Small upright fences stop air from creeping sideways along the surfaces of a forward-swept model aircraft. Each aircraft has six, so 30,000 are needed a year, and one shape should serve every place. Four stand fore and aft on the wings, over foam ribs 6.5 mm wide, with room for 60 mm of length and 20 mm of height above the skin. The other two stick out left and right from the fin at the same height, root to root; the fin is about 10 mm thick there, thinning to 7 at the rear. Air load at 110 km/h is below 1 N, but a careless thumb can push sideways on the top edge with 10 N.

Handling decides here, since the air load is tiny. A flat plate cut from polycarbonate sheet bends and comes back where a brittle plastic would snap. Being alike on both faces, one shape fits left, right and fin, and one steel-rule die cuts the plate and the two strips of its foot.

The plate is 52 mm long and 1.5 mm thick. A thumb's 10 N at 15 mm height gives 150 N mm on a section modulus of 19.5 mm³, or about 8 MPa; with only half the length helping it is 15 MPa, still far below what polycarbonate stands.

The top edge rises in a curve from the foot, 1.5 mm high at the front, to 15 mm near the rear, so grass slides over it. The rear top corner is rounded to 2 mm.

A straight root 4 mm deep goes into the foam. The fin sets that depth, because two roots share its thickness; at its thin rear they stand out by about half a millimetre, where the foot's seat has to be built up to meet them.

The plate outlasts the thumb, but with the root alone the foam round it does not. About the root's middle, 2 mm down, the 10 N gives 170 N mm. Shared by both glued faces, each 52 mm long and 4 mm deep, that loads the foam with about 0.6 MPa, and moulded polypropylene foam yields at roughly 0.2 to 0.3 MPa. A bare plate works loose at a third to half of that push. So the fence has a foot: two strips of the same sheet, 52 mm long and 10 mm wide, one against each face, solvent-cemented to the plate and glued to the skin. Each cemented edge takes half of the 150 N mm at the skin, which is about 4 MPa and well below what such a joint holds. The foot is 21.5 mm wide in all and spreads the 150 N mm over a section modulus of 4000 mm³. That leaves solid foam under it about 0.04 MPa, or 0.08 MPa with only half the length helping. The strips add 1.9 g to each fence, or 11 g to an aircraft.

The foot needs flat, solid foam under its whole width. On the wings only the rib backs it, with thin skin over hollows on either side. If the rib takes the whole push, 52 mm of it at 6.5 mm width has a section modulus of 366 mm³, and the foam sees 0.41 MPa, which is again too much. So the wing's designer is asked for ribs 22 mm wide under the fences, each with a flat seat of 52 by 22 mm on the curved skin above it. The fin's designer is asked for a seat of the same size on each side, the two 8 mm apart.

CAD program (FreeCAD, mm):

```python
"""Fence."""

import FreeCAD as App
import Part
from FreeCAD import Vector

FENCE_L, FENCE_H, FENCE_T, FENCE_ROOT = 52, 15, 1.5, 4
FOOT_W = 10  # of each of the foot's two strips, which are cut from the same sheet

z = -FENCE_T / 2
start = Vector(0, 0, z)
tip = Vector(FENCE_L - 3.5, FENCE_H, z)
outline = Part.makePolygon([start, Vector(0, -FENCE_ROOT, z), Vector(FENCE_L, -FENCE_ROOT, z), Vector(FENCE_L, 0, z), tip])
top = Part.Arc(tip, Vector(FENCE_L * 0.4, FENCE_H * 0.76, z), start).toShape()
fence = Part.Face(Part.Wire(outline.Edges + [top])).extrude(Vector(0, 0, FENCE_T))

tip_edges = [e for e in fence.Edges if e.CenterOfMass.distanceToPoint(Vector(tip.x, tip.y, 0)) < 0.01]
fence = fence.makeFillet(2, tip_edges)

foot_h = 2 * FOOT_W + FENCE_T
foot = Part.makeBox(FENCE_L, FENCE_T, foot_h, Vector(0, 0, -foot_h / 2))  # the foot: a strip cemented to each face, flat on the skin

result = fence.fuse(foot).removeSplitter()
Part.show(result)
```
